Job: the soft shoe on which a suction pool cleaner stands, through which nearly all its water enters (the steering turbine sips a little through a strainer higher up), and round which a large disc turns freely. Heights are from the floor, diameters about the shoe's upright axis, in mm.

It goes onto the foot's neck: Ø84 outside, Ø79 inside, lower end at z 12.5, with a groove 0.8 deep from z 14.6 to 17.9. The foot's deck is above, at z 32.5. The disc's hub has a Ø93 bore and Ø108 outside, and lies from z 12.5 to 17; it is soft enough to stretch on.

Flow is 100 litres a minute, with sand and with pebbles of 10 mm. Suction holds the cleaner down with an estimated 70 N. Someone may pull it up with 100 N, and the shoe must stay on, yet come off by hand for service. It scrapes over tile and plaster in chlorinated water. Make 20,000 a year.

It has to grip, scrape and come off by hand, which suits moulded TPU. Two slides form the groove for the disc, and the soft beads strip off the core.

Water enters every 45°. Four gates 10.5 mm high pass the pebbles; three are 17 mm wide at the floor and the rear one 24. Four slots of 12 × 3.5 mm between them pick up sand. Together they open about 815 mm², so 100 l/min comes in at 2 m/s.

A 92 mm sleeve carries the disc with 0.5 mm of radial play. The sole below it is 108 mm across, and the flange above 99 mm, so the disc stretches by 6.5 % to go on.

Four beads of 40° catch in the neck's groove. Their upper flank is gentle for fitting and the lower one steep for holding. They share 117 mm of arc: 100 N is 0.85 N per mm. Whether they hold that needs a pull test.

The part in build123d (millimetres):

```python
"""Foot pad."""

from build123d import *

HUB_Z = 12.5
HUB_TOP = 17
PAD_R, PAD_SLEEVE_R, PAD_FLANGE_R, PAD_MOUTH_R = 54, 46, 49.5, 39.5
PAD_SOLE, PAD_FLANGE_Z, PAD_FLANGE_T, PAD_TOP = HUB_Z - 0.5, HUB_TOP + 0.5, 3, 27
GATES, GATE_W, REAR_GATE_W, GATE_H, PAD_SLOT_W, PAD_SLOT_H, GATE_FLANK = 4, 17, 24, 10.5, 12, 3.5, 74
BEADS, BEAD_ARC, BEAD_Z, BEAD_H, BEAD = 4, 40, HUB_Z + 2.2, 3, 0.8
NECK_R, NECK_Z = 42, HUB_Z


def profile(*points, y=0):
    """A face through points (x, z), to turn about z or to draw along y."""
    return Face(Wire.make_polygon([(x, y, z) for x, z in points]))


with BuildPart() as pad:
    revolve(profile((PAD_R - 4.5, 0), (PAD_R - 0.8, 0), (PAD_R - 0.15, 3), (PAD_R, PAD_SOLE), (PAD_SLEEVE_R, PAD_SOLE + 0.2),
                    (PAD_SLEEVE_R, PAD_FLANGE_Z),
                    (PAD_FLANGE_R, PAD_FLANGE_Z + 0.1), (PAD_FLANGE_R, PAD_FLANGE_Z + 1), (PAD_SLEEVE_R, PAD_FLANGE_Z + PAD_FLANGE_T + 1),
                    (PAD_SLEEVE_R - 0.5, PAD_TOP),
                    (NECK_R + 0.8, PAD_TOP), (NECK_R + 0.1, PAD_TOP - 1.5), (NECK_R - 0.1, NECK_Z), (PAD_MOUTH_R, NECK_Z),
                    (PAD_MOUTH_R + 0.1, GATE_H - 0.3), (PAD_R - 5.2, GATE_H - 2)), Axis.Z)
    # Four beads catch in the groove of the foot's neck.
    bead = profile((NECK_R + 1, BEAD_Z + BEAD_H), (NECK_R, BEAD_Z + BEAD_H), (NECK_R - BEAD, BEAD_Z + 1), (NECK_R - BEAD, BEAD_Z + 0.3),
        (NECK_R, BEAD_Z), (NECK_R + 1, BEAD_Z))
    with PolarLocations(0, BEADS, -BEAD_ARC / 2):
        add(Solid.revolve(bead, BEAD_ARC, Axis.Z))
    # Water comes in every 45 degrees, by a gate and a slot in turn; the rear gate is wider.
    for k in range(2 * GATES):
        width, height = (PAD_SLOT_W, PAD_SLOT_H) if k % 2 else (GATE_W if k else REAR_GATE_W, GATE_H)
        with BuildSketch(Plane.YZ.rotated((0, 0, k * 180 / GATES)).offset(PAD_MOUTH_R - 5)):
            Trapezoid(width, height, GATE_FLANK, align=(Align.CENTER, Align.MIN))
        extrude(amount=PAD_R - PAD_MOUTH_R + 10, mode=Mode.SUBTRACT)

result = pad.part
```
